A learner should be able to free and lock the robot's camera tilt with bare fingers. One fastener does this on each side, so 4,000 a year. Going inwards from under its head it passes two washers of 0.5 mm each, a 2 mm ear with a 3.2 mm hole that turns on it, a 0.4 mm gap, and a 2 mm plate with an M3 steel nut pressed into its far side. The nut's thread runs from 4.5 to 6.9 mm below the head. Beyond the nut there is 5 mm of free space.

It must pull with about 200 N and survive constant use indoors.

For 200 N an M3 thread needs about 0.2 × 200 × 3 = 120 N mm. On a head 8 mm across that is 30 N at the edge, or 15 N from each of two fingers, which is comfortable with a knurl. The head is 7.5 long, enough for fingertips.

The shank is 10 mm long. Its first 3 mm stay plain, so the ear turns on a smooth surface and not on thread crests. The other 7 mm are threaded; they fill the whole nut and end 3.1 mm beyond it, inside the free space.

Free-cutting steel lets one lathe set-up turn, thread, knurl and part the screw from bar. Chamfers of 0.4 mm take the edge off the head and lead the thread in. It is blackened against rust.

CAD program (FreeCAD, mm):

```python
"""Thumb screw. M3 with a knurled head; origin under the head."""

import FreeCAD as App
import Part
from FreeCAD import Vector

KNOB_D = 8
KNOB_L = 7.5
KNOB_SHANK = 10
KNOB_CHAMFER = 0.4


def spun(*corners):
    """A profile of (r, z) corners revolved about z."""
    points = [Vector(r, 0, z) for r, z in corners]
    face = Part.Face(Part.makePolygon(points + points[:1]))
    return face.revolve(Vector(0, 0, 0), Vector(0, 0, 1), 360)


r, c = KNOB_D / 2, KNOB_CHAMFER
screw = spun((0, -KNOB_SHANK), (1.5 - c, -KNOB_SHANK), (1.5, c - KNOB_SHANK), (1.5, 0), (r - c, 0), (r, c), (r, KNOB_L - c), (r - c, KNOB_L), (0, KNOB_L))

result = screw
Part.show(result)
```
